- Holds a magnetic switch against a flat steel plate inside an oil relay.
- The switch is a tube 8 mm in diameter and 56 long, weighing 6 g, lying along the plate. It has a glass bulb inside, so the grip must be gentle.
- The plate has two tapped M3 holes 21 mm apart, one on each side of the switch. The screws carry 7 mm washers.
- For setting, the switch must shift 1.5 mm each way, square to its length, and then stay put.
- Knocks of 10 g; oil from -20 to 100 °C.
- Nothing here may disturb a magnetic field.
- Quantity: 4,000 a year.

The grip has to be springy, gentle and non-magnetic. Phosphor bronze strip gives all three, if it is thin enough. It is laser cut and formed over a mandrel, which needs little tooling.

It is a saddle 12 mm wide in 0.2 mm strip, in spring temper. The inside radius is 4 mm, to fit the tube, but the inside height is only 7.8. When the screws pull the feet flat, the strip between washer and saddle bends to make up the missing 0.2 mm and presses the switch onto the plate. The strip sets the force on the switch, rather than the fitter's hand. A 10 g knock pulls with only 0.6 N.

Thicker strip would not be gentle, for little of each foot is free to bend: from the washer's edge to the middle of the saddle's wall. In 0.5 mm strip that is 2.75 mm, and to bend by 0.2 mm it would need 3 × 110,000 × 0.125 × 0.2 / 2.75³ = 400 N a side, at 2,200 MPa. It would yield at about 500 MPa and still press the switch with some 270 N. The 0.2 mm strip has 2.9 mm free and needs 3 × 110,000 × 0.008 × 0.2 / 2.9³ = 22 N a side, at 780 MPa. In spring temper it yields at about 600 MPa, so it takes a small set when first tightened, but goes on gripping. It presses with about 40 N, which is ample against the knock. At either end of the travel one foot has only 1.4 mm free and yields at 600 × 12 × 0.2² / 4 / 1.4 = 51 N; with 6 N from the other foot, the switch then bears nearly 60 N.

The feet reach 15 mm to either side. Each has a slot 3.4 wide and 6.4 long, running square to the switch, which gives the 1.5 mm of travel each way round an M3 screw. The bends have a 1 mm inside radius and end short of the slots.

The part in CadQuery (millimetres):

```python
"""Switch clamp. A saddle, a little lower than the switch that it presses onto the plate."""

import cadquery as cq

RING_HOLE = 3.4
REED_D = 8
CLAMP_W = 12
CLAMP_L = 30
CLAMP_T = 0.2  # spring temper; thicker strip would press the switch too hard
CLAMP_BEND = 1
CLAMP_PINCH = 0.2
CLAMP_HOLES, CLAMP_SLIDE = [(0, -10.5), (0, 10.5)], 3  # slots set the switching point

r, top = REED_D / 2, REED_D - CLAMP_PINCH
clamp = (
    cq.Workplane("YZ")
    .moveTo(-CLAMP_L / 2, 0)
    .lineTo(-r, 0)
    .lineTo(-r, top - r)
    .threePointArc((0, top), (r, top - r))
    .lineTo(r, 0)
    .lineTo(CLAMP_L / 2, 0)
    .lineTo(CLAMP_L / 2, CLAMP_T)
    .lineTo(r + CLAMP_T, CLAMP_T)
    .lineTo(r + CLAMP_T, top - r)
    .threePointArc((0, top + CLAMP_T), (-r - CLAMP_T, top - r))
    .lineTo(-r - CLAMP_T, CLAMP_T)
    .lineTo(-CLAMP_L / 2, CLAMP_T)
    .close()
    .extrude(CLAMP_W / 2, both=True)
)

# bends between the saddle and its feet: inside, then outside
clamp = (
    clamp
    .edges("|X")
    .edges(cq.selectors.BoxSelector((-CLAMP_W, -r - 1.5 * CLAMP_T, CLAMP_T / 2),
                                    (CLAMP_W, r + 1.5 * CLAMP_T, 1.5 * CLAMP_T)))
    .fillet(CLAMP_BEND)
    .edges("|X")
    .edges(cq.selectors.BoxSelector((-CLAMP_W, -r - CLAMP_T / 2, -CLAMP_T / 2),
                                    (CLAMP_W, r + CLAMP_T / 2, CLAMP_T / 2)))
    .fillet(CLAMP_BEND + CLAMP_T)
)

slots = (
    cq.Workplane("XY")
    .pushPoints(CLAMP_HOLES)
    .slot2D(CLAMP_SLIDE + RING_HOLE, RING_HOLE, 90)
    .extrude(CLAMP_T)
)

result = clamp.cut(slots)
```
